- Carries a safety laser scanner outside the corner of a vehicle, and shields it from knocks.
- Datum: the scanner's centre, at its base, 40 mm above the ground.
- Scanner: 80 x 80 mm, 0.8 kg, four M5 threads 8 mm deep on a 56 mm square.
- Support: the foot of a 10 mm end plate, its lower edge level with the scanner's base. It runs across the vehicle from 65 to 165 mm inboard; its front face is 10 mm behind the centre.
- The bumper's face is 60 mm ahead of the centre and gives way by 20 mm; nothing rigid may touch first.
- Ground clearance: at least 20 mm.
- Someone may step on the outer edge: 1 kN.
- 24 a year.

A step on the outer edge is the hard case, not the scanner's weight. The plate is 90 mm wide and 10 mm thick, and reaches 50 mm beyond the scanner's centre, 115 mm from the end of its support. The stress is 1,000 x 115 / (90 x 10² / 6) = 77 MPa, well within S355.

It runs 165 mm inboard, under the full 100 mm of the foot, to give the weld its length. A rim of 10 mm stands out beyond the scanner at the side and the back. At the front the shelf ends flush with it, 40 mm ahead of the centre, just where the bumper's stroke ends.

The underside stays 30 mm above the ground. Screw heads are countersunk from below so that none of it is lost.

The shape is laser-cut with 12 mm corners, then drilled and countersunk.

The part in build123d (millimetres):

```python
"""Scanner shelf. Welded under the foot of an end plate; it carries the scanner, centred over the origin, and its rim fends knocks off it. z = 0 is its underside, 10 below the scanner's base."""

from build123d import *

PLATE_T = 10
SCANNER = (80, 80, 95)
SCANNER_SCREWS = (56, 56)
SHELF_IN = 165
SHELF_RIM = 10
SHELF_R = 12
CLEAR = {3: 3.4, 4: 4.5, 5: 5.5, 6: 6.6, 8: 9, 10: 11, 12: 13, 16: 17.5}
SUNK = 2.24  # ISO 10642 head over thread
CORNER = (Align.MIN, Align.MIN)


def corners_of(length, width, x=0, y=0):
    return [(x + i * length / 2, y + j * width / 2) for i in (-1, 1) for j in (-1, 1)]


SCANNER_HOLES = corners_of(*SCANNER_SCREWS)

back, front, side = -SCANNER[0] / 2 - SHELF_RIM, SCANNER[0] / 2, SCANNER[1] / 2 + SHELF_RIM
with BuildPart() as shelf:
    with BuildSketch():
        with Locations((back, -SHELF_IN)):
            RectangleRounded(front - back, SHELF_IN + side, SHELF_R, align=CORNER)
    extrude(amount=PLATE_T)
    with Locations(*[Pos(x, y) * Rot(180, 0, 0) for x, y in SCANNER_HOLES]):
        CounterSinkHole(CLEAR[5] / 2, SUNK * 5 / 2, counter_sink_angle=90)

result = shelf.part
```
